- Two of these carry a buffer's push from a shuttle's striker plate into its carriage, past a wheel that stands in between.
- Datum: the striker's rear face, at the underside of the carriage's top plate. x runs inward, z up.
- Striker: steel, 12 thick, reaching down to z −80, welded to the carriage along z 0.
- Carriage: steel plate, 6 thick, with side flanges down to z −49, notched up to z −26 for the axle from x 90 to 136. The wheel's window runs from x 70 to 156, and 34 mm to either side of the wheel's mid-plane.
- Wheel axis at x 113, z −49.2, with a turning sleeve of 46 diameter.
- Room beside the wheel: 31 to 48 mm from its mid-plane.
- Load: 22 kN per pair at z −46.7, rare, loaded shuttle at full speed.
- Indoors. 320 a year.

Each cheek takes 11 kN. A flat plate on edge fits the 17 mm gap beside the wheel, so it is laser-cut from 12 mm S355 and welded to striker and carriage.

At the striker it is the full 80 deep, to support the plate behind the buffer. It then arches over the sleeve with a radius of 26, 3 mm clear, which leaves a strip 23 deep. Alone, that strip would see 11,000 × 35 = 386 Nm, about 400 MPa with the direct push, which is too much. So the top edge runs on to x 290, well past the window, and is welded to the carriage plate, which shares the bending.

Beyond the wheel the cheek tapers to 8 mm, so the force passes into the plate gradually. One corner is cut off by 8 mm to clear the weld between striker and carriage.

The part in CadQuery (millimetres):

```python
"""Striker cheek. Welded along its inner side; it arches over the wheel's sleeve. Drawn lying flat: y here is the brief's z, and the thickness runs along z."""

import cadquery as cq

CAR_L = 1630
CAR_H = 55
CAR_T = 6
CAR_END = CAR_L / 2
WHEEL_Y = 690
PILLOW_H = 49.2
STRIKER_H = 80
STRIKER_T = 12
CHEEK_L = 290
CHEEK_T = 12
CHEEK_ARCH = 26

axle, low = CAR_END - WHEEL_Y - STRIKER_T, CAR_T - CAR_H
cheek = (
    cq.Workplane("XY")
    .polyline([(0, -8), (0, -STRIKER_H), (40, -STRIKER_H), (axle - 35, low), (axle + 45, low), (CHEEK_L, -8), (CHEEK_L, 0), (8, 0)])
    .close()
    .extrude(CHEEK_T)
    .moveTo(axle, -PILLOW_H)
    .circle(CHEEK_ARCH)
    .cutThruAll()
)

result = cheek
```
